A 2 mm spring-steel wire spins at 9,040 rpm inside the tail boom of a model helicopter. Supports along the boom keep it from whirling. This is one support; each machine has four, so 4,000 are made a year.

- Boom: aluminium tube, 20 mm outside, 18.8 mm bore.
- The support is pushed up to 0.42 m into the boom on a rod, and must stay put until it is screwed.
- Screws: 2.2 mm tapping screws, 6.5 mm long under the head, through the boom wall. Some supports get one, others two from opposite sides. They must not reach the wire.
- The wire is pushed through afterwards, blind, from either end. Its tip may be a few millimetres off centre.
- No lubrication after assembly.

The wire's surface moves at only 0.95 m/s, so a plain acetal bore can run dry. All the features but the cross hole lie round one axis, so the piece is turned from rod.

It is 18.5 mm across and 12 mm long, and slides in the boom with 0.3 mm of play. A groove with a 16.4 mm floor takes a 16 x 1.5 O-ring. The boom leaves the ring 1.2 mm, a squeeze of a fifth, which holds the guide until the screw is in.

The bore is 2.3 mm. A 10 mm funnel at each end catches a tip about 4 mm off centre. Between the funnels 4.3 mm of bore carries the wire.

A 1.7 mm cross hole runs right through, 4 mm from one end and clear of the groove, so a screw can enter from either side. The screw tips stop at least 3.5 mm from the axis, outside the wire's bore.

CAD program (FreeCAD, mm):

```python
"""Wire guide. It is pushed in on a gauge rod, and an O-ring keeps it there until a screw through the boom goes into its cross hole."""

import FreeCAD as App
import Part
from FreeCAD import Vector

TAPPING_PILOT = 1.7
ROOM = 0.3  # play of the guide in the boom, and of the wire in its bore
EDGE = 0.4
BOOM_D = 20
BOOM_WALL = 0.6
BOOM_BORE = BOOM_D - 2 * BOOM_WALL
DRIVE_D = 2
GUIDE_L, GUIDE_FUNNEL, GUIDE_SCREW, GUIDE_RING_AT = 12, 10, 4, 9
GUIDE_GROOVE = (16.4, 2)
X = Vector(1, 0, 0)


def turned(*profile):
    """Revolves a profile of (diameter, level) about the Z axis."""
    points = [Vector(d / 2, 0, z) for d, z in profile]
    face = Part.Face(Part.makePolygon(points + points[:1]))
    return face.revolve(Vector(0, 0, 0), Vector(0, 0, 1), 360)


def hole(d, start, direction, depth):
    return Part.makeCylinder(d / 2, depth, start, direction)


def guide_round():
    """The guide with its O-ring groove, and a 90 degree lead-in for the drive wire at each end."""
    outside, bore = BOOM_BORE - ROOM, DRIVE_D + ROOM
    funnel_depth = (GUIDE_FUNNEL - bore) / 2
    floor, width = GUIDE_GROOVE
    return turned(
        (bore, funnel_depth),
        (GUIDE_FUNNEL, 0),
        (outside - 2 * EDGE, 0),
        (outside, EDGE),
        (outside, GUIDE_RING_AT - width / 2),
        (floor, GUIDE_RING_AT - width / 2),
        (floor, GUIDE_RING_AT + width / 2),
        (outside, GUIDE_RING_AT + width / 2),
        (outside, GUIDE_L - EDGE),
        (outside - 2 * EDGE, GUIDE_L),
        (GUIDE_FUNNEL, GUIDE_L),
        (bore, GUIDE_L - funnel_depth),
    )


blank = guide_round()
result = blank.cut(hole(TAPPING_PILOT, Vector(-BOOM_D / 2, 0, GUIDE_SCREW), X, BOOM_D))
Part.show(result)
```
